The signal socket of a motor stands on a small cast base, and the joint under that base must keep out coolant jets and oil at up to 100 °C. The base is 37 mm square with 3.5 mm corner radii and a 19 mm round bore in its underside. It is screwed to a flat milled pad, 38 mm wide, with a 16 mm wire hole on the same centre. Four M3 screws on a 30 mm square go into blind threads in the pad. No metal stops limit how far the joint closes. This piece fills the joint; 2,000 are needed a year.

Both faces are flat and the joint is opened only for service, so a sheet gasket is enough. FKM stands the oil and the heat, and a steel-rule die cuts the whole outline in one stroke.

The sheet is 1 mm thick and is meant to close to 0.8 mm, a squeeze of 20%. Rubber gives way only by bulging at its edges, and between dry faces a wide band can hardly do so. An opening of 19 mm, like the base's bore, would leave a band at least 9 mm wide: at 70 Shore A, 20% would take about 23 MPa on 1,040 mm², or 6 kN a screw, where an M3 screw should give no more than about 2 kN. So the opening is 30 mm. The band is 3.5 mm wide at its narrowest, and about 7 MPa on 615 mm² takes 1.1 kN a screw. With no metal stops, the fitter must still tighten the four screws evenly.

The outline follows the base, 37 mm square, so no rubber stands out to be caught. The opening's edge lies 7 mm outside the 16 mm hole, clear of the wires. The screw holes are 3.4 mm and pierce the band's corners, but their threads are blind, so coolant in them can't get inside.

CAD program (CadQuery, mm):

```python
"""Base gasket."""

import cadquery as cq

GASKET_T = 1
CLEARANCE = {3: 3.4, 4: 4.5, 5: 5.5, 6: 6.6}  # ISO 273, medium
SMALL_THREAD = 3
BASE_W = 37
BASE_R = 3.5
BASE_HOLES = 30
GASKET_BORE = 30  # wider than the base's bore: leaves a band that the screws can squeeze


def square_flange(width, corner, holes, screw, opening, thickness):
    """A square with round corners, four screw holes and a round opening."""
    return (
        cq.Workplane("XY")
        .rect(width, width)
        .extrude(thickness)
        .edges("|Z")
        .fillet(corner)
        .faces("<Z")
        .workplane(origin=(0, 0, 0), invert=True)
        .hole(opening)
        .faces("<Z")
        .workplane(origin=(0, 0, 0), invert=True)
        .rarray(holes, holes, 2, 2)
        .circle(CLEARANCE[screw] / 2)
        .cutThruAll()
    ) if False else (
        cq.Workplane("XY")
        .rect(width, width)
        .extrude(thickness)
        .edges("|Z")
        .fillet(corner)
        .faces(">Z")
        .workplane(origin=(0, 0, thickness))
        .hole(opening)
        .faces(">Z")
        .workplane(origin=(0, 0, thickness))
        .rarray(holes, holes, 2, 2)
        .hole(CLEARANCE[screw])
    )


gasket = square_flange(BASE_W, BASE_R, BASE_HOLES, SMALL_THREAD, GASKET_BORE, GASKET_T)

result = gasket
```
